- Left side of a robot arm's welded box beam; the beam is 100 mm wide inside.
- Datum: shoulder axis; x forward, z up, in mm, with the arm folded back.
- Shoulder reducer at (0, 0): 140 spigot, 190 flange, twelve M8 screws on a 158 circle. Peak torque 1,200 N m. Its seat must line up with the shoulder's bearing on the opposite side.
- Bearing holders at (−690, 150) and (−690, 35.9): 66 spigots, each with four M5 screws on an 80 circle. They must line up with the opposite side.
- A hood wraps round the neck. Three M4 screws hold it to this plate's edges: two behind, at z = 2 and 95, and one in front, at z = 102.
- Chain inside, 84 across its sprocket at (−205.6, 0). It is riveted shut and greased from this side.
- The chain's tensioner is clamped by an M10 screw, which moves from (−280, 8) up by 34.
- Room: above the beam, a folded forearm lies at z = 100. The arm's base is 100 below the shoulder axis. Behind x = −433, nothing may hang below z = −80.
- 12 a year.

Two bearing holders, a reducer and a chain all locate on this side, so it is one flat 10 mm plate of weldable 5052. The laser cuts its outline. The bearing seats and the reducer's are bored in line with the other side after welding, since welding would pull them out of line.

The shape is an L. The beam is 180 mm deep at the root and swells to a 194 mm disc behind the reducer's flange. Its top edge is at z = 90, 10 mm under the forearm. The disc reaches 97 mm from the axis, which leaves 3 mm to the forearm's height and 3 mm to the arm's base. From x = −400 the underside slopes up, and passes x = −433 at about z = −75.

A 96 mm opening gives access to the chain, and four M4 screws hold its cover. The weakest section between the reducer's flange and the slope is at the tensioner's slot, which lies off centre. Yet if this plate alone took the full 1,200 N m, the stress would be only 27 MPa there, and 26 MPa at the opening.

The tensioner's slot is 11 × 45 mm. Ten millimetres of plate hold the M8, M5 and M4 threads directly.

CAD program (OpenSCAD, mm):

```openscad
// Left beam plate.

$fn = 192;
eps = 0.01;

CLEAR_10 = 11;
SHOULDER_GEAR_D = 140;
UPPER_ARM = 690;
NECK = 150;
CHAIN_PITCH = 19.05;
CHAIN_PLATE = 16.1;

function pitch_radius(teeth) = CHAIN_PITCH / 2 / sin(180 / teeth);

// Distance between the axes of two sprockets for a chain of so many links.
function chain_span(first, second, links) =
    let (span = (links - (first + second) / 2) * CHAIN_PITCH / 2,
         lean = asin((pitch_radius(first) - pitch_radius(second)) / span))
    (span - (first - second) * lean / 180 * CHAIN_PITCH / 2) / cos(lean);

function round_tenth(v) = round(v * 10) / 10;

COUNTER_TEETH = 11;
ELBOW_TEETH = 13;
BEAM_LINKS = 62;
NECK_LINKS = 24;
ELBOW_AT = [-UPPER_ARM, NECK];
COUNTER_AT = [-UPPER_ARM, NECK - round_tenth(chain_span(ELBOW_TEETH, COUNTER_TEETH, NECK_LINKS))];  // both seats are cut in one plate
ELBOW_MOTOR_X = round_tenth(sqrt(pow(chain_span(COUNTER_TEETH, COUNTER_TEETH, BEAM_LINKS), 2) - pow(COUNTER_AT[1], 2)) - UPPER_ARM);
ROOT_R = 90;
BEAM_HALF = 50;
PLATE_T = 10;
NECK_R = 51;
BEAM_BELLY = [[-UPPER_ARM - NECK_R, -10], [-540, -25], [-400, -ROOT_R]];
SHOULDER_FLANGE_D = 190;
SHOULDER_SCREWS_D = 158;
SHOE_D = 46;
SHOE_TRAVEL = 34;
SHOE_FROM_DRIVE = 75;
COUNTER_R = pitch_radius(COUNTER_TEETH);
SHOE_GAP = 0.1;
BEAM_LEAN = atan2(COUNTER_AT[1], UPPER_ARM + ELBOW_MOTOR_X);
SHOE_RISE = COUNTER_R - (CHAIN_PLATE + SHOE_D) / 2 - SHOE_GAP;
SHOE = [ELBOW_MOTOR_X - SHOE_FROM_DRIVE * cos(BEAM_LEAN) + SHOE_RISE * sin(BEAM_LEAN),
        SHOE_FROM_DRIVE * sin(BEAM_LEAN) + SHOE_RISE * cos(BEAM_LEAN)];
CHAIN_HATCH = [ELBOW_MOTOR_X, 0];
CHAIN_HATCH_D = 96;  // the beam chain is closed and greased here
CARTRIDGE_D = 66;
CARTRIDGE_SCREWS_D = 80;
HOOD_SCREWS = [[-1, 2], [-1, 95], [1, 102]];  // rear or front edge, height

// Holes evenly spaced on a bolt circle.
module ring(circle_d, count, start, d) {
    for (k = [0 : count - 1])
        rotate(start + k * 360 / count)
            translate([circle_d / 2, 0])
                circle(d = d);
}

// The L of beam and neck.
module beam_outline() {
    x = -UPPER_ARM;
    polygon(concat(
        [[0, ROOT_R], [x + NECK_R, ROOT_R], [x + NECK_R, NECK], [x - NECK_R, NECK]],
        BEAM_BELLY,
        [[0, -ROOT_R]]));
    translate(ELBOW_AT) circle(r = NECK_R);
}

// They are bored in line, and tapped, after welding.
module cartridge_seats() {
    for (seat = [COUNTER_AT, ELBOW_AT])
        translate(seat) {
            circle(d = CARTRIDGE_D);
            ring(CARTRIDGE_SCREWS_D, 4, 45, 5);
        }
}

module shoe_slot() {
    hull()
        for (z = [0, SHOE_TRAVEL])
            translate([SHOE[0], SHOE[1] + z])
                circle(d = CLEAR_10);
}

module plate_profile() {
    difference() {
        union() {
            beam_outline();
            circle(d = SHOULDER_FLANGE_D + 4);
        }
        cartridge_seats();
        circle(d = SHOULDER_GEAR_D);
        ring(SHOULDER_SCREWS_D, 12, 15, 8);
        translate(CHAIN_HATCH) {
            circle(d = CHAIN_HATCH_D);
            ring(CHAIN_HATCH_D + 14, 4, 45, 4);
        }
        shoe_slot();
    }
}

module hood_screws() {
    for (s = HOOD_SCREWS)
        translate([-UPPER_ARM + s[0] * (NECK_R + eps), BEAM_HALF + PLATE_T / 2, s[1]])
            rotate([0, -90 * s[0], 0])
                cylinder(d = 4, h = 10 + eps);
}

difference() {
    translate([0, BEAM_HALF + PLATE_T, 0])
        rotate([90, 0, 0])
            linear_extrude(PLATE_T)
                plate_profile();
    hood_screws();
}
```
